A worm shaft runs through a fixed sleeve, with a needle thrust bearing at each end. This part closes the stack and takes out the end play.

- Take as datum the outer face of the last bearing washer (15 mm bore, 28 mm outside).
- The shaft's 14.97 mm journal ends level with that face. Beyond it is a 1.5 mm thread relief, then an M14 x 1 thread.
- The part must be able to move inward past the datum to take up play, and must then stay where it is set.
- Thrust: up to 890 N.
- A surrounding ring of 28.5 mm bore covers the first 2.5 mm. A handwheel hub starts at 7.2 mm.
- It is set on the bench, before ring and hub are fitted. Greased; 1,500 a year.

End play is set by feel, so a fine thread and a lock that works at any angle are what matter. The nut is turned from free-cutting steel bar and blackened. It is 26 mm across, inside the 28.5 mm ring, and 6 mm thick, which leaves 1.2 mm to the hub.

The bore's mouth has a 1.2 mm chamfer on the bearing side. Without it the nut would stop against the end of the journal, which is larger than the thread; with it the nut can go about 0.7 mm further. The face that is left presses on the washer with only about 3 MPa at 890 N.

A radial M4 hole takes a brass-tipped set screw, which grips the thread without bruising it. Two 3 mm holes in the outer face take a pin spanner.

The model, in FreeCAD:

```python
"""Worm nut."""

from math import radians, tan

import FreeCAD as App
import Part
from FreeCAD import Vector

EDGE = 0.5  # usual chamfer
WORM_NUT_M = 14
NUT_D, NUT_T, NUT_MOUTH, NUT_HOLE_D, NUT_HOLE_R = 26, 6, 1.2, 3, 10


def drilled(d, depth, point=140):
    """A blind hole with the drill's point, down from z = 0."""
    tip = d / 2 / tan(radians(point / 2))
    hole = Part.makeCylinder(d / 2, depth, Vector(0, 0, -depth))
    return hole.fuse(Part.makeCone(0, d / 2, tip, Vector(0, 0, -depth - tip)))


nut = Part.makeCylinder(NUT_D / 2, NUT_T)
nut = nut.makeChamfer(EDGE, [e for e in nut.Edges if isinstance(e.Curve, Part.Circle)])
nut = nut.cut(Part.makeCylinder(WORM_NUT_M / 2, NUT_T))
nut = nut.cut(Part.makeCone(WORM_NUT_M / 2 + NUT_MOUTH, WORM_NUT_M / 2, NUT_MOUTH))

# for a pin spanner
pin_hole = drilled(NUT_HOLE_D, NUT_T / 2, 118)
for y in (NUT_HOLE_R, -NUT_HOLE_R):
    nut = nut.cut(pin_hole.translated(Vector(0, y, NUT_T)))

radial_hole = Part.makeCylinder(4 / 2, NUT_D, Vector(0, 0, NUT_T / 2), Vector(1, 0, 0))
nut = nut.cut(radial_hole)

result = nut
Part.show(result)
```
